This gear turns one steered wheel of a 450 kg robot. Angles are taken about the steering axis, with 180° toward the pinion; heights from the gear's underside.

- Pinion: module 2, 20 teeth, 20° pressure angle, 18 wide, 100 from the axis.
- Torque on the gear: 130 N m rated, 260 N m peak, both ways.
- Hub below: 49.96 mm spigot, 7 mm of it full size; six M6 threads on a 32 mm radius at 0°, 60° and so on; two 8 mm pins on the same radius at 90° and 270°.
- Two inductive switches at radius 70, ±147°, must sense something on the gear just past 90° of steering each way.
- Hard stop at 102°: a fixed bar's straight edge lies 48 from the axis on the pinion's side, 25 to 35 up.
- Greased, under a hood. 80 a year.

A 100 mm centre distance with a 20-tooth module 2 pinion leaves 80 teeth. At peak the tangential force is 260 / 0.08 = 3,250 N. On a 16 mm face, with a form factor of 0.43, that bends a tooth to about 236 MPa.

Quenched and tempered 42CrMo4 carries this bending. Its flanks see 190 × 2.5 × √(3,250 / (16 × 40) × 1.25) = 1,200 MPa at peak, which is high for this steel, so their wear is to be tested. The blank is turned and drilled, then hobbed last, so no later heat treatment distorts the teeth.

The 50 mm bore centres on the hub, with a 0.5 mm lead-in on both faces. Six 6.6 mm holes clamp it, and two 8 mm pin holes take the torque.

Two 5 mm holes at radius 70, ±49°, take screws whose heads pass under the switches from about 94° on. Two 12 mm holes at radius 60, ±32.4°, hold hardened pins that meet the bar at 102°. There the bar's push has a lever of 42.8 mm, so at peak torque a pin takes 6.1 kN. That is 32 MPa on its hole on average, but about 290 MPa at the rim, because the bar pushes 14 mm above the gear.

The model, in build123d:

```python
"""Steering gear."""

import math
from functools import cache
from build123d import *

STEER_RANGE = 90
STEER_STOP = 102
HUB_SPIGOT = 50
MODULE = 2
GEAR_TEETH = 80
BACKLASH = 0.12
GEAR_T = 16
GEAR_BOLT_R = 32
DOG_R = 70
BRIDGE_EDGE = -48
SWITCH_ANGLE = 147
STOP_PIN_D = 12
STOP_PIN_R = 60
LEAD_IN = 0.5
DOWEL_D = 8


def sin(degrees):
    return math.sin(math.radians(degrees))


def cos(degrees):
    return math.cos(math.radians(degrees))


def circle_of(radius, count, start=0):
    return [(radius * cos(start + k * 360 / count), radius * sin(start + k * 360 / count)) for k in range(count)]


def plate(shape, t, holes=()):
    """A flat piece on z = 0 with through holes (diameter, places)."""
    with BuildPart() as part:
        with BuildSketch():
            add(shape)
            for d, places in holes:
                add(discs(d, places), mode=Mode.SUBTRACT)
        extrude(amount=t)
    return part.part


def discs(d, places):
    with BuildSketch() as sketch:
        with Locations(*places):
            Circle(d / 2)
    return sketch.sketch


def lead_in(d, places):
    """The chamfer at the mouth of a seat."""
    return [(p if isinstance(p, Location) else Pos(*p)) * Solid.make_cone(d / 2, d / 2 + LEAD_IN, LEAD_IN, Plane.XY.offset(-LEAD_IN)) for p in places]


def from_below(places):
    return [facing((*p, 0), (0, 0, -1)) for p in places]


def facing(point, normal, x=None):
    """A place whose z axis is the normal."""
    return Plane(point, x_dir=x, z_dir=normal).location


GEAR_SCREWS = circle_of(GEAR_BOLT_R, 6)
GEAR_DOWELS = circle_of(GEAR_BOLT_R, 2, 90)
DOGS = [(DOG_R * cos(SWITCH_ANGLE - STEER_RANGE - 8), s * DOG_R * sin(SWITCH_ANGLE - STEER_RANGE - 8)) for s in (1, -1)]
STOP_PIN_ANGLE = math.degrees(math.acos((BRIDGE_EDGE + STOP_PIN_D / 2) / STOP_PIN_R)) - STEER_STOP  # a pin meets the bridge's edge just past each limit switch
STOP_PINS = [(STOP_PIN_R * cos(STOP_PIN_ANGLE), s * STOP_PIN_R * sin(STOP_PIN_ANGLE)) for s in (1, -1)]


@cache
def involute_teeth(teeth):
    """The outline of a 20 degree spur gear with a tooth on +x."""
    pitch = MODULE * teeth / 2
    base, tip, root = pitch * cos(20), pitch + MODULE, pitch - 1.25 * MODULE
    roll = lambda r: math.degrees(math.sqrt(max(r * r / base ** 2 - 1, 0)) - math.acos(min(base / r, 1)))
    half = lambda r: math.degrees((math.pi * MODULE / 2 - BACKLASH) / (2 * pitch)) + roll(pitch) - roll(r)
    at = lambda r, a: (r * cos(a), r * sin(a))
    foot = max(base, root)
    edges = []
    for k in range(teeth):
        a = k * 360 / teeth
        for s in (1, -1):
            edges.append(Edge.make_three_point_arc(*[at(r, a + s * half(r)) for r in (foot, (foot + tip) / 2, tip)]))
            if root < foot:
                edges.append(Edge.make_line(at(root, a + s * half(foot)), at(foot, a + s * half(foot))))
        edges += [Edge.make_line(at(tip, a - half(tip)), at(tip, a + half(tip))), Edge.make_line(at(root, a + half(foot)), at(root, a + 360 / teeth - half(foot)))]
    face = Face(Wire(edges))
    return face if face.normal_at().Z > 0 else -face


with BuildPart() as gear:
    add(plate(involute_teeth(GEAR_TEETH), GEAR_T, [(HUB_SPIGOT, [(0, 0)]), (6.6, GEAR_SCREWS), (5, DOGS), (DOWEL_D, GEAR_DOWELS), (STOP_PIN_D, STOP_PINS)]))
    add(lead_in(HUB_SPIGOT, [(0, 0, GEAR_T), *from_below([(0, 0)])]), mode=Mode.SUBTRACT)

result = gear.part
```
